- Job: turns with a hip drive's output in a walking robot and moves the thigh joint through two parallel push rods.
- Datum: the drive's output face, centre at 0, x through the two rod pins.
- Drive side: flange 88 mm across with a recess 66 wide and 2 deep; six M4 threads on a 74 circle at 30, 90, 150 degrees and so on; two 4 mm dowel holes on the same circle at 120 and 240.
- Rod side: rod ends with 8 mm bores, balls 12 wide, eyes 24 across and 9 thick. Their middles lie at x = ±28, 21.5 mm out from the output face.
- A 10 mm cable loom passes through the centre.
- Load: 157 N m peak, reversing; up to 5.3 kN in each rod at the ends of travel.
- Indoors. Two a year.

The crank has to pass 157 N m from a bolt circle to two pins that are held at one end only. I mill it from 7075-T6 as a disc 86 across and 10 thick.

A 1.5 mm spigot centres it in the drive's recess. Two dowels carry the torque. They stand 64 mm apart: 157 / 0.064 = 2.45 kN each, 195 MPa in shear. The six M4 heads are sunk 4.2 mm, flush with the face over which the rods swing.

Each rod hangs on a fitted M8 bolt. Its ground shank sits 6 mm deep in a reamed seat, so the shank and not the thread takes most of the bending. The rod's pull acts 6 mm in front of the seat: 5.3 kN x 6 mm on an 8 mm shank is about 630 MPa, which asks for a 12.9 bolt. Bosses 13 across and 5.5 high hold the eyes 7 mm off the disc.

The 16 mm centre hole leaves room for a bush round the loom.

The part in CadQuery (millimetres):

```python
"""Lower crank. The drive's output face lies at z = -90, with the drive above it and the rods below."""

from math import cos, radians, sin
import cadquery as cq

CLEARANCE = {4: 4.5}  # ISO 273
COUNTERBORE = {4: 8}
SLIP = 0.04  # play of a spigot or a running pin, off the shaft
PRESS = 0.02
PILOT = 0.02  # play of a rod bolt's shank in its reamed seat
LEAD_IN = 0.4


def polar(radius, angle):
    return radius * cos(radians(angle)), radius * sin(radians(angle))


# the leg drive's output
FLANGE = 88
SPIGOT = 66
OUTPUT = (74, 6, 4)  # bolt circle, count, screw size
TUBE = 15
OUTPUT_DOWEL = 4
DOWEL_ANGLES = (30, 150)

ROD_SIZE = 8  # ISO 12240-4, series K
ROD_BALL = 12
ROD_PIN = (18, 25)  # plain shank and length of a rod eye's fitted bolt, whose shank sits in a reamed seat

CRANK_FACE = -100
CRANK_THICKNESS = 10
CRANK_RADIUS = 28
CRANK_BOSS = 5.5

circle, count, screw = OUTPUT
dowels = [polar(circle / 2, angle + 90) for angle in DOWEL_ANGLES]
pins = [(CRANK_RADIUS, 0), (-CRANK_RADIUS, 0)]
seat_depth = ROD_PIN[0] - ROD_BALL + 0.5

# disc with the spigot on top
crank = (
    cq.Workplane("XY", origin=(0, 0, CRANK_FACE))
    .circle((FLANGE - 2) / 2)
    .extrude(CRANK_THICKNESS)
    .faces(">Z")
    .workplane(origin=(0, 0, 0))
    .circle((SPIGOT - SLIP) / 2)
    .extrude(1.5)
    .faces(">Z")
    .edges()
    .chamfer(LEAD_IN)
)

# cable way, and the holes for screws and dowels
crank = (
    crank.faces("<Z")
    .workplane(origin=(0, 0, 0))
    .tag("underside")
    .hole(TUBE + 1)
    .workplaneFromTagged("underside")
    .polarArray(circle / 2, 180 / count, 360, count)
    .cboreHole(CLEARANCE[screw], COUNTERBORE[screw], 4.2)
    .workplaneFromTagged("underside")
    .pushPoints(dowels)
    .hole(OUTPUT_DOWEL + PRESS)
)

# bosses with the reamed seats of the rod bolts
crank = (
    crank.faces("<Z")
    .workplane(origin=(0, 0, 0))
    .pushPoints(pins)
    .circle(13 / 2)
    .extrude(CRANK_BOSS)
    .faces("<Z")
    .workplane(origin=(0, 0, 0))
    .pushPoints(pins)
    .cboreHole(ROD_SIZE, ROD_SIZE + PILOT, seat_depth)
)

result = crank
```
